This is the top half of a small folding quadcopter's body, 100,000 a year: it covers the electronics and holds the upper ends of four arm hinges, each of which can push sideways with 19 N in a hard landing. Measured in mm from the centreline, a cross datum and the floor, the hinge trunnions (4.2 across, 1.8 long, two 0.6 leads coming out of each) stand at (±16, 22.2) from height 29 and at (±17.6, -18.7) from 9.5, and 1.2 screws come up from the lower shell at (±13.5, -23.4), (±14.6, 12.9) and (±13.2, 38.5). The first pair also clamps two 1 mm ears of the battery bay's roof, their tops at 10.55, and the last pair the camera's 1.1 mm clamp, its top at 24.6. Inside lies a board 20 wide, from -27.5 to 26 along, with its top at 24.6 and a 6 mm button at 7.8 along; a battery 22.5 wide, its top at 20.8, enters at the tail, lights on the board must show above it, and a 3 mm lamp looks out of the nose at 26.4.

The shell has to be light yet take 19 N at four hinges, so it is moulded in ABS with 1 mm walls and a 1.1 mm deck, arched both ways for stiffness. Each trunnion gets a socket with a 1.4 mm wall, two gussets and a web to the outer wall. The leads leave through a 1.6 mm slit, turned 25° from straight inward so that the open side is not where a landing pushes.

Six bosses, 2.8 mm across with 0.95 mm pilots, take the screws from below and leave the deck clean. The seam steps down from the front hinges to the rear ones, so every socket opens downward and draws with the mould.

The battery's opening runs out at the seam, and the lamp's hole is half in this shell, so neither needs a slide. The slot for the tail lights is closed all round and does need one. Draft is 0.6°. A fine groove marks a panel on the deck.

The part in CadQuery (millimetres):

```python
"""Upper shell."""

from math import cos, hypot, radians, sin, tan
import cadquery as cq

WALL = 1.0
DRAFT = 0.6
LEAN = tan(radians(DRAFT))
CORNER_R, ROOT_R = 0.5, 0.3  # inside corners: between walls, and at ribs or where a piece moves close by
PLAY = 0.2
GAP = 0.1
END_PLAY = 0.05
LEAD_IN = 0.3
FAR = 80  # past the end of any piece
NOSE_SCREW_L = 5
LONG_SCREW = 9
PILOT_D = 0.95
BOSS_D = 2.8
TIP_ROOM = 0.55
FRONT_PIVOT = (16, 22.2, 22)
REAR_PIVOT = (17.6, -18.7, 2.5)
CORNERS = [(1, True), (-1, True), (-1, False), (1, False)]  # side, front
NECK_Z0, NECK_Z1 = 1.7, 7.0
HUB_R = 4.0
SLEEVE_R = 2.1
SOCKET_WALL, GUSSET_ANGLE, GUSSET_R = 1.4, 50, 5.3  # of the upper trunnion's socket
SLIT_W, SLIT_TURN = 1.6, 25  # the leads' way out of that socket, turned away from where lift and landings push
TOP_Z, DECK_T = 34.9, 1.1
DECK_ROWS = [(-40, 30.3), (-24, 32.9), (-8, 34.4), (8, TOP_Z), (24, 34.3), (40, 32.5), (56, 29.3)]  # along, and the crown's height there
DECK, DECK_EDGE_R = [(4, 0.1), (8, 0.4), (11, 0.8), (13, 1.2), (15, 1.45), (19, 1.55), (24, 1.6)], 0.5  # across, and its drop there: the spine falls to flat shoulders
REAR_SEAM_Z, MID_SEAM_Z, NOSE_SEAM_Z = REAR_PIVOT[2] + NECK_Z1 + END_PLAY, 20.6, 26.4
POCKET_SEAM_Z = FRONT_PIVOT[2] + NECK_Z1 + END_PLAY
SEAM = [(-FAR, REAR_SEAM_Z), (-3.6, REAR_SEAM_Z), (-1.6, MID_SEAM_Z), (7.9, MID_SEAM_Z), (8.2, NOSE_SEAM_Z), (10.6, NOSE_SEAM_Z),
        (11.4, POCKET_SEAM_Z), (34.5, POCKET_SEAM_Z), (36, NOSE_SEAM_Z), (FAR, NOSE_SEAM_Z)]
WAIST_HALF, TAIL_CHAMFER = 13.42, 0.72  # half width at the middle seam; the corner's run along for each mm across
TAIL_ROWS = [(REAR_SEAM_Z, -32.5, 9.5), (21, -31.8, 9.4), (36, -28.7, 8.7)]  # height, the tail's face, its half width
SHOULDER = [(11, 6.8), (21.2, 17.4), (18.6, 39.4), (12.2, 46.6), (5, 47.2)]
LUG, LUG_TOP, LUG_TIP_TOP = [(11, -26.9), (21.5, -22.8), (21.5, -12.3), (11, -9)], 14.1, 12.5
LUG_CORNER_R, LUG_BLEND_R, LUG_BLEND_TOP = 1.6, 3.5, 17
NOSE_FLOOR_Z = FRONT_PIVOT[2] + NECK_Z0 - PLAY
NOSE_UNDER_Z = NOSE_FLOOR_Z - 1.1
PANEL = [(5.8, -22.3), (7.3, -24.9), (11.2, -24.9), (11.2, 21)]
PANEL_RADII, PANEL_LINE_W, PANEL_LINE_DEPTH = (0.8, 1.2, 2.2, 3.5), 0.4, 0.2
TAIL_SLOT = [(3.8, 28.9), (5.2, 27.9), (8.0, 27.9), (8.3, 29.9), (5.5, 30.2), (2, 30.4)]
LAMP_AT = (0, 42.3, NOSE_SEAM_Z)
LAMP_D = 3
LAMP_RIB_Y = 44.5
TAIL_SCREW = (13.5, -23.4)
TAIL_SCREW_Z = 4.0
NOSE_SCREW, SHOULDER_SCREW = (13.2, 38.5), (14.6, 12.9)  # before and behind a front pivot
BUTTON_Y = 7.8
BUTTON_D = 6.0
BUTTON_FLANGE_D = 7.8
BUTTON_COLLAR_Z = 32.7
PACK_Z0 = 8.4
PACK_Z1 = 20.8
PACK_END_HALF = 11.25
RAIL_Z = PACK_Z0 - GAP
BAY_ROOF_Y0 = -27.8
CLAMP_T = 1.1


def polar(r, heading, centre=(0, 0)):
    return centre[0] + r * cos(radians(heading)), centre[1] + r * sin(radians(heading))


def pair(point):
    return [point, (-point[0], *point[1:])]


def mirrored(half):
    return [*half, *[(-x, y) for x, y in reversed(half)]]


def rectangle(x0, y0, x1, y1):
    return [(x0, y0), (x1, y0), (x1, y1), (x0, y1)]


def spoke(heading, width, start, end):
    """A strip that runs out from the origin."""
    return [polar(width / 2, heading + s * 90, polar(r, heading)) for r, s in ((start, 1), (start, -1), (end, -1), (end, 1))]


def anticlockwise(points):
    area = sum(a[0] * b[1] - a[1] * b[0] for a, b in zip(points, [*points[1:], points[0]]))
    return list(points if area > 0 else reversed(points))


def inset(points, by):
    """The outline with every side moved inward."""
    points, moved = anticlockwise(points), []
    for before, here, after in zip([points[-1], *points], points, [*points[1:], points[0]]):
        a = (cq.Vector(*here) - cq.Vector(*before)).normalized()
        b = (cq.Vector(*after) - cq.Vector(*here)).normalized()
        step = by / (1 + a.dot(b))
        moved.append((here[0] - (a.y + b.y) * step, here[1] + (a.x + b.x) * step))
    return moved


def outline(points, z):
    return cq.Wire.makePolygon([cq.Vector(x, y, z) for x, y in points], close=True)


def drafted(points, start, end, way=1):
    """The outline extruded along z from start to end, growing narrower (way 1) or wider (way -1) by the draft."""
    low = [cq.Vector(x, y, start) for x, y in anticlockwise(points)]
    high = [cq.Vector(x, y, end) for x, y in inset(points, way * LEAN * abs(end - start))]
    sides = zip(low, [*low[1:], low[0]], [*high[1:], high[0]], high)
    faces = [cq.Face.makeFromWires(cq.Wire.makePolygon(list(side), close=True)) for side in (low, high, *sides)]
    return cq.Workplane(obj=cq.Solid.makeSolid(cq.Shell.makeShell(faces)))


def turned(profile, at):
    return cq.Workplane("XZ", origin=(*at, 0)).polyline(profile).close().revolve(360, (0, 0, 0), (0, 1, 0))


def pin(d, start, end, way=1, at=(0, 0)):
    """A round post or hole along z with draft from start to end."""
    return turned([(0, start), (d / 2, start), (d / 2 - way * LEAN * abs(end - start), end), (0, end)], at)


def bore(d, mouth, end, lead_in=0.15, at=(0, 0)):
    """A straight hole along z, with a lead-in at its mouth."""
    inward = lead_in if end > mouth else -lead_in
    return turned([(0, mouth), (d / 2 + lead_in, mouth), (d / 2, mouth + inward), (d / 2, end), (0, end)], at)


def brim(part):
    """The edges round the faces that look up."""
    edges = [edge for face in part.faces().vals() if face.normalAt().z > 0.3 for edge in face.Edges()]
    return [edge for edge in edges if sum(edge.isSame(other) for other in edges) == 1]


def under_deck(depth=0):
    """All that lies that far under the deck, which is arched both ways."""
    sections = []
    for y, crown in DECK_ROWS:
        camber = [(x, crown - depth - drop) for x, drop in mirrored(DECK[::-1])]
        section = (
            cq.Workplane("XZ", origin=(0, y, 0))
            .spline(camber)
            .lineTo(camber[-1][0], 0)
            .lineTo(camber[0][0], 0)
            .close()
        )
        sections.append(section.val())
    return cq.Workplane(obj=cq.Solid.makeLoft(sections))


def trunk_outline(z, tail_y, tail_half):
    half = WAIST_HALF + LEAN * (MID_SEAM_Z - z)
    return mirrored([(tail_half, tail_y), (half, tail_y + (half - tail_half) * TAIL_CHAMFER), (half, SHOULDER[1][1] + 3)])


def upper_trunk(wall=0):
    """The upper shell's trunk, shoulders and nose; with a wall, the room inside them."""
    low, high = NOSE_SEAM_Z - 1, TAIL_ROWS[-1][0]
    trunk = cq.Solid.makeLoft([outline(inset(trunk_outline(*row), wall), row[0]) for row in TAIL_ROWS], True)
    return (
        cq.Workplane(obj=trunk)
        .union(drafted(inset(mirrored(SHOULDER), wall - LEAN * (POCKET_SEAM_Z - low)), low, high))
        .intersect(under_deck(wall * DECK_T / WALL))
    )


def lug_block(wall, start, end):
    return (
        drafted(inset(LUG, wall), start, end)
        .edges()
        .filter(lambda edge: abs(edge.tangentAt().z) > 0.9 and edge.Center().x > REAR_PIVOT[0])
        .fillet(LUG_CORNER_R - wall)
    )


def upper_lugs(wall=0):
    """Their tops slope outward, and sweep up into the trunk's side."""
    (root_x, _), (tip_x, _) = LUG[:2]
    height = lambda x: LUG_TOP - wall + (LUG_TIP_TOP - LUG_TOP) * (x - root_x) / (tip_x - root_x)
    knee_x = WAIST_HALF - wall + LEAD_IN
    knee = (knee_x, height(knee_x))
    sky = (
        cq.Sketch()
        .polygon([knee, (2 * tip_x, height(2 * tip_x)), (2 * tip_x, TOP_Z), (root_x - WALL, TOP_Z), knee])
        .vertices(cq.selectors.NearestToPointSelector((*knee, 0)))
        .fillet(LUG_BLEND_R + wall)
    )
    part = lug_block(wall, REAR_SEAM_Z, TOP_Z - WALL).cut(cq.Workplane("XZ").placeSketch(sky).extrude(FAR, both=True))
    if wall:
        part = part.newObject([edge for edge in brim(part) if edge.Center().x > knee_x]).fillet(ROOT_R)
    part = part.cut(cq.Workplane("XY", origin=(0, 0, LUG_BLEND_TOP + WALL)).rect(2 * FAR, 2 * FAR).extrude(FAR))
    if not wall:
        part = (
            part.edges()
            .filter(lambda edge: edge.Center().x > tip_x - LEAD_IN and edge.Center().z > LUG_TIP_TOP - LEAD_IN)
            .fillet(DECK_EDGE_R)
        )
    return part.union(part.mirror("YZ"))


def panel_line():
    panel = cq.Face.makeFromWires(outline(anticlockwise(mirrored(PANEL)), NOSE_SEAM_Z))
    for (x, y), radius in zip(PANEL, PANEL_RADII):
        panel = panel.fillet2D(radius, [v for v in panel.Vertices() if hypot(abs(v.X) - x, v.Y - y) < 0.01])
    rim = panel.outerWire()
    return (
        cq.Workplane("XY")
        .newObject([*rim.offset2D(PANEL_LINE_W / 2), *rim.offset2D(-PANEL_LINE_W / 2)])
        .toPending()
        .extrude(TOP_Z)
        .cut(under_deck(PANEL_LINE_DEPTH))
    )


def pack_door():
    """The tail's opening for the pack."""
    half = PACK_END_HALF + PLAY
    return (
        cq.Workplane("XZ", origin=(0, BAY_ROOF_Y0 - 0.4, 0))
        .polyline(mirrored([(half + LEAN * (PACK_Z1 - PACK_Z0), RAIL_Z), (half, PACK_Z1 + PLAY)]))
        .close()
        .extrude(FAR)
    )


def tail_slot():
    points = anticlockwise(mirrored(TAIL_SLOT))
    slot = cq.Sketch().polygon([*points, points[0]]).vertices().fillet(PLAY)
    return cq.Workplane("XZ", origin=(0, BAY_ROOF_Y0 - 0.4, 0)).placeSketch(slot).extrude(FAR)


def nose_window():
    """The lamp's hole, half in each shell."""
    return (
        cq.Workplane("XZ", origin=(0, SHOULDER[-1][1] - WALL - LEAD_IN, LAMP_AT[2]))
        .circle(LAMP_D / 2 + GAP)
        .extrude(-FAR)
    )


def slit_heading(side, front):
    return 90 + 90 * side - side * SLIT_TURN * (1 if front else -1)


def socket(side, front):
    """A gusseted socket for an arm's trunnion, slit for the leads."""
    x, y, z = FRONT_PIVOT if front else REAR_PIVOT
    rim, top = z + NECK_Z1 + END_PLAY, TOP_Z if front else LUG_BLEND_TOP
    heading = slit_heading(side, front)
    part = pin(2 * (SLEEVE_R + GAP + SOCKET_WALL), rim, top, way=-1)
    for s in (1, -1):
        part = part.union(drafted(spoke(heading + s * GUSSET_ANGLE, SOCKET_WALL, 0, GUSSET_R), rim, top, -1))
    return (
        part.union(drafted(spoke(90 - 90 * side, 2 * SLEEVE_R, 0, GUSSET_R), rim, top, -1))  # its web to the outer wall
        .cut(pin(2 * (SLEEVE_R + GAP + END_PLAY / 2), rim, top))
        .cut(bore(2 * SLEEVE_R, rim, rim + WALL, LEAD_IN + GAP))
        .cut(drafted(spoke(heading, SLIT_W, 0, HUB_R), rim, top))
        .translate((side * x, y, 0))
    )


def upper_room():
    """The room in the upper shell, with its sockets, bosses and ribs left standing."""
    room = upper_trunk(WALL)
    room = room.newObject(brim(room)).fillet(CORNER_R).union(upper_lugs(WALL))
    for side, front in CORNERS:
        room = room.cut(socket(side, front))
    # screw bosses: those at the tail clamp the ears of the bay's roof
    for screw, foot in ((NOSE_SCREW, NOSE_FLOOR_Z + CLAMP_T), (SHOULDER_SCREW, POCKET_SEAM_Z), (TAIL_SCREW, REAR_SEAM_Z + WALL)):
        for at in pair(screw):
            room = room.cut(pin(BOSS_D, foot, TOP_Z, way=-1, at=at))
    lamp_rib = rectangle(-LAMP_D / 2, LAMP_RIB_Y - WALL / 2, LAMP_D / 2, LAMP_RIB_Y + WALL / 2)
    return (
        room.cut(drafted(lamp_rib, LAMP_AT[2] + LAMP_D / 2 + END_PLAY, TOP_Z, -1))
        .cut(pin(BUTTON_FLANGE_D + 2 * PLAY, BUTTON_COLLAR_Z, TOP_Z, way=-1, at=(0, BUTTON_Y)))
    )


def make_upper_shell():
    nose_boss_z = NOSE_FLOOR_Z + CLAMP_T
    below_seam = (
        cq.Workplane("YZ")
        .polyline([*SEAM, (SEAM[-1][0], -FAR), (SEAM[0][0], -FAR)])
        .close()
        .extrude(FAR, both=True)
    )
    part = (
        upper_trunk()
        .faces(">Z")
        .edges()
        .fillet(DECK_EDGE_R)
        .cut(panel_line())
        .union(upper_lugs())
        .cut(below_seam)
        .cut(upper_room())
    )
    for at in pair(NOSE_SCREW):
        part = part.union(pin(BOSS_D, nose_boss_z, NOSE_SEAM_Z, way=-1, at=at))
        part = part.cut(bore(PILOT_D, nose_boss_z, NOSE_UNDER_Z + NOSE_SCREW_L + TIP_ROOM, at=at))
    for at in pair(TAIL_SCREW):
        part = part.cut(bore(PILOT_D, REAR_SEAM_Z + WALL, TAIL_SCREW_Z + LONG_SCREW + TIP_ROOM, at=at))
    for at in pair(SHOULDER_SCREW):
        part = part.cut(bore(PILOT_D, POCKET_SEAM_Z, NOSE_UNDER_Z + LONG_SCREW + TIP_ROOM, at=at))
    return (
        part.cut(pack_door())
        .cut(tail_slot())
        .cut(nose_window())
        .cut(bore(BUTTON_D + 2 * PLAY, BUTTON_COLLAR_Z, TOP_Z + 1, LEAD_IN, at=(0, BUTTON_Y)))
    )


result = make_upper_shell()
```
